- Joins a hollow lift beam to one of the two legs that raise it. This one is for the +y end.
- Origin: the beam's middle, on the underside of its top; y along the beam, z up.
- Beam: four M6 screws from above at x = ±34, y = 347.5 and 502.5. Fixtures use an M10 thread at (0, 425), reached through the beam.
- Leg: 60 square, x = −69 to −9, y = 335 to 395, with M6 threads at (−20, 365), (−59, 343) and (−59, 387). A fixed 20 mm guide post passes up through it at (−50, 365).
- Both legs of a beam slide on posts; small position errors must not make them bind.
- Fixed skirts stand at x = ±76. With the beam down, a plate below reaches z = −17 near x = 0, y = 445 to 490.
- Load 2 kN, up to 3.9 off-centre. 600 a year.

Between the beam and the plate below there are 17 mm. I take 15 mm S235, which leaves 2 and gives the M10 fixture screw a thread of one and a half diameters. The outline is laser-cut and stays 6 mm inside the skirts.

If the beam were screwed down rigidly, a small error between the two posts would jam the lift. So the four beam screws go into floating nuts, pressed in from below in seats 9 deep, where nothing hangs out. Each leg finds its post before they are tightened.

The leg is held by three countersunk M6 screws from above, flush under the beam, and a 22 hole clears the post. With 3.9 kN at the fixture thread, 30 mm beyond the leg, the 116 × 15 section sees about 27 MPa. Zinc plating protects the threads.

The part in build123d (millimetres):

```python
"""Head plate."""

from functools import cache
from build123d import *

LOAD_HOLE_Y = 425
BEAM_SCREWS = (68, 155)
FOLLOWER_Y = 365
POST_X = -50
POST_D = 20
LEG_X = (-69, -9)
LEG_W = 60
HEAD_T = 15
LEG_SCREWS = [(-20, 0), (-59, 22), (-59, -22)]
FLOAT_NUT_HOLE, FLOAT_NUT_SEAT = 8.8, (13, 9)
CLEAR = {3: 3.4, 4: 4.5, 5: 5.5, 6: 6.6, 8: 9}
SUNK_HEAD = {3: 6.72, 4: 8.96, 5: 11.2, 6: 13.44, 8: 17.92}
UP = (0, 0, 1)
DOWN = (0, 0, -1)
SIDES = (1, -1)
CUT = Mode.SUBTRACT


def at(x, y, z, way=UP):
    """A place whose z axis points that way."""
    return Plane((x, y, z), x_dir=(0, way[0], 0) if abs(way[0]) == 1 else (1, 0, 0), z_dir=way).location


def mirrored(*points):
    """Points with their images in both middle planes."""
    return sorted({(a * x + 0, b * y + 0) for x, y in points for a in SIDES for b in SIDES})


def level(points, z, way=UP):
    return [at(x, y, z, way) for x, y in points]


def corners_of(length, width):
    return mirrored((length / 2, width / 2))


def outline(*corners):
    """A polygon; a third number rounds that corner."""
    with BuildSketch() as sketch:
        Polygon(*[c[:2] for c in corners], align=None)
        for x, y, radius in (c for c in corners if len(c) > 2):
            fillet(sketch.vertices().sort_by_distance((x, y, 0))[0], radius)
    return sketch.sketch


def prism(sketch, plane, start, end, mode=Mode.ADD):
    extrude(plane.offset(start) * sketch, amount=end - start, dir=plane.z_dir, mode=mode)


def drilled(places, d, depth):
    with Locations(*places):
        Cylinder(d / 2, depth, align=(Align.CENTER, Align.CENTER, Align.MAX), mode=CUT)


def countersunk(places, d, depth):
    drilled(places, CLEAR[d], depth)
    with Locations(*places):
        Cone(CLEAR[d] / 2, SUNK_HEAD[d] / 2, (SUNK_HEAD[d] - CLEAR[d]) / 2, align=(Align.CENTER, Align.CENTER, Align.MAX), mode=CUT)


def beam_screws(end):
    return [(x, end * LOAD_HOLE_Y + y) for x, y in corners_of(*BEAM_SCREWS)]


def leg_screws(y):
    return [(x, y + along) for x, along in LEG_SCREWS]


@cache
def make_head_plate():
    """Under the beam's top, with the M10 load hole. The beam's screws go into floating nuts, so that each leg finds its post before they are tightened. Here z = 0 is the plate's underside; the brief's z = 0 is its upper face, at z = 15."""
    y0, y1 = FOLLOWER_Y - LEG_W / 2 - 2, LOAD_HOLE_Y + BEAM_SCREWS[1] / 2 + 12
    with BuildPart() as plate:
        prism(outline((LEG_X[0] - 1, y0, 6), (46, y0, 8), (46, y1, 8), (-46, y1, 8), (-46, 430, 20), (LEG_X[0] - 1, 400, 20)), Plane.XY, 0, HEAD_T)
        drilled(level(beam_screws(1), HEAD_T), FLOAT_NUT_HOLE, HEAD_T)
        drilled(level(beam_screws(1), 0, DOWN), *FLOAT_NUT_SEAT)
        drilled([at(0, LOAD_HOLE_Y, HEAD_T)], 10, HEAD_T)
        drilled([at(POST_X, FOLLOWER_Y, HEAD_T)], POST_D + 2, HEAD_T)
        countersunk(level(leg_screws(FOLLOWER_Y), HEAD_T), 6, HEAD_T)
    return plate.part


result = make_head_plate()
```
